On a drone's landing gear, each leg meets a cross brace in a split clamp. Design the half on the +y side. Datum: where the two tube axes cross, brace toward −x, z up, split plane y 0, mm.

- Leg: tube 25 in diameter, leaning 20° toward −x as it rises, with a 4.2 hole through it along y at the datum.
- Brace: tube 18 in diameter, ending at x −18.4, with a 3.2 hole along y at x −23.4.
- The other half brings thread-forming screws from −y: two of 4.2 at (−40, ±16.5), reaching y 11, and one of 2.9 at (13.5, 14.5), reaching y 8.
- M4 and M3 bolts go right through both halves and the tubes.
- A hard landing with a full tank, 3 g on four legs, pulls the brace with 245 N.
- The tubes must be replaceable in the field.
- Mud, wash water, farm chemicals. 8,000 a year.

A half clamp has no undercuts, so it moulds in a plain two-part tool, parted on the split face. Glass-filled nylon keeps its grip and stands mud and most farm chemicals.

Two half-round channels, 25 and 18 mm, have 3 mm walls. The split face stands back 0.5 mm from the middle plane, so the screws close on the tubes and not on each other. This half takes the threads: its screw bosses reach out to y 12, and to y 10 for the small one outside the leg.

Friction alone should not hold a landing, so both tubes are also bolted through. The 245 N then bears on the M3 bolt in the brace, and with the grip gone it would press the half's 3 mm wall only lightly. Flat pads under the bolt ends give the nuts a seat. A 2.5 mm web joins the two channels in the corner above the brace.

The part in FreeCAD (millimetres):

```python
"""Brace tee back."""

import math

import FreeCAD as App
import Part
from FreeCAD import Vector

SIDES = (1, -1)
CLEAR = {3: 3.4, 4: 4.5, 5: 5.5, 6: 6.6}  # clearance holes, ISO 273
PILOT = {2.9: 2.4, 4.2: 3.4}  # pilot holes for thread-forming screws
SKID_X = 262
SKID_Z = 16
LEG_SPLAY = 20
BRACE_Z = 232
LEG_D = 25
BRACE_D = 18
TEE_WALL = 3
TEE_GAP = 0.5
TEE_EAR = 5
TEE_BOSS = 12
BRACE_PIN, BRACE_GUSSET = 160, [(-21, 17), (-34, 11), (-18, 9)]  # a bolt pins each end of the brace in its tee
BRACE_LUG, LUG_D, LUG_BOSS = (17.6, 9), 7, 10  # a small ear outside the leg: out from its axis, and up along it
BRACE_EARS = [(-40, s * 16.5) for s in SIDES]


def tan(angle):
    return math.tan(math.radians(angle))


def rod(x, z, d, length, draft):
    """A round peg from the plane y = 0 toward +y; draft narrows it as it goes."""
    return Part.makeCone(d / 2, d / 2 - length * tan(draft), length, Vector(x, 0, z), Vector(0, 1, 0))


def turned(profile, way):
    """Revolves a profile of (diameter, height) about a direction through the origin."""
    points = [Vector(0, -d / 2, 0) + way * h for d, h in profile]
    face = Part.Face(Part.makePolygon(points + points[:1]))
    return face.revolve(Vector(0, 0, 0), way, 360)


def ear_bar(ears, width, depth, draft):
    """The drafted bar with round ends that joins the two ears."""
    (x, top), (_, bottom) = ears
    r1, r2 = width / 2, width / 2 - depth * tan(draft)
    section = [
        Vector(x - r1, 0, bottom),
        Vector(x + r1, 0, bottom),
        Vector(x + r2, depth, bottom),
        Vector(x - r2, depth, bottom),
    ]
    parts = [Part.Face(Part.makePolygon(section + section[:1])).extrude(Vector(0, 0, top - bottom))]
    for s, (x, z) in zip(SIDES, ears):
        profile = [Vector(x, 0, z), Vector(x + r1, 0, z), Vector(x + r2, depth, z), Vector(x, depth, z)]
        face = Part.Face(Part.makePolygon(profile + profile[:1]))
        parts.append(face.revolve(Vector(x, 0, z), Vector(0, -s, 0), 180))
    return parts[0].multiFuse(parts[1:]).removeSplitter()


def gusset(outline, depth, draft):
    """A drafted triangular web; its far outline shrinks toward the incentre."""
    a, b, c = [Vector(x, 0, z) for x, z in outline]
    la, lb, lc = (b - c).Length, (c - a).Length, (a - b).Length
    around = la + lb + lc
    centre = (a * la + b * lb + c * lc) * (1 / around)
    inradius = (b - a).cross(c - a).Length / around
    shrink = depth * tan(draft) / inradius
    near = [a, b, c]
    far = [p + (centre - p) * shrink + Vector(0, depth, 0) for p in near]
    return Part.makeLoft([Part.makePolygon(w + w[:1]) for w in (near, far)], True, True)


LEG_TURN = App.Rotation(Vector(0, 1, 0), -LEG_SPLAY)
BRACE_TEE_X = SKID_X - (BRACE_Z - SKID_Z) * tan(LEG_SPLAY)
BRACE_TEE_TUBES = [
    (LEG_TURN.multVec(Vector(0, 0, 1)), LEG_D, -14, 24, -17),
    (Vector(-1, 0, 0), BRACE_D, 0, 44, 8),
]
PIN_X = BRACE_PIN - BRACE_TEE_X
LUG_AT = LEG_TURN.multVec(Vector(BRACE_LUG[0], 0, BRACE_LUG[1]))


def tee_channel(way, d, end, start):
    return turned(
        [(0, start - 6), (d - 8, start - 5), (d - 8, start - 0.2), (d, start), (d, end + 3), (0, end + 4)],
        way,
    )


def make_brace_tee_back():
    """The half of the split tee that lies toward +y. The clamp screws bite in its bossed ears; a bolt pins it to the leg."""
    solids = []
    for way, d, start, end, _ in BRACE_TEE_TUBES:
        outer = d + 2 * TEE_WALL
        solids.append(turned([(0, start - 2), (outer, start), (outer, end), (0, end + 2)], way))
    solids.append(ear_bar(BRACE_EARS, 10, TEE_EAR, 2))
    for x, z in BRACE_EARS:
        solids.append(rod(x, z, 9.4, TEE_BOSS, 1.5))
    solids.append(rod(0, 0, 10, LEG_D / 2 + TEE_WALL + 0.5, 2))
    solids.append(gusset(BRACE_GUSSET, TEE_WALL, 2))
    solids.append(rod(PIN_X, 0, 8, BRACE_D / 2 + TEE_WALL + 0.5, 2))
    solids.append(rod(LUG_AT.x, LUG_AT.z, LUG_D, LUG_BOSS, 1.5))
    half = solids[0].multiFuse(solids[1:])

    half = half.cut(Part.makeBox(120, 50, 120, Vector(-70, TEE_GAP - 50, -60))).removeSplitter()
    for way, d, _, end, start in BRACE_TEE_TUBES:
        half = half.cut(tee_channel(way, d, end, start))

    holes = [rod(x, z, PILOT[4.2] + 0.1, 20, 0.5) for x, z in BRACE_EARS]
    holes.append(rod(0, 0, CLEAR[4], 20, 0.5))
    holes.append(rod(PIN_X, 0, CLEAR[3] + 0.2, 15, 0.5))
    holes.append(rod(LUG_AT.x, LUG_AT.z, PILOT[2.9] + 0.1, 15, 0.5))
    for hole in holes:
        half = half.cut(hole)
    return half.removeSplitter()


result = make_brace_tee_back()
Part.show(result)
```
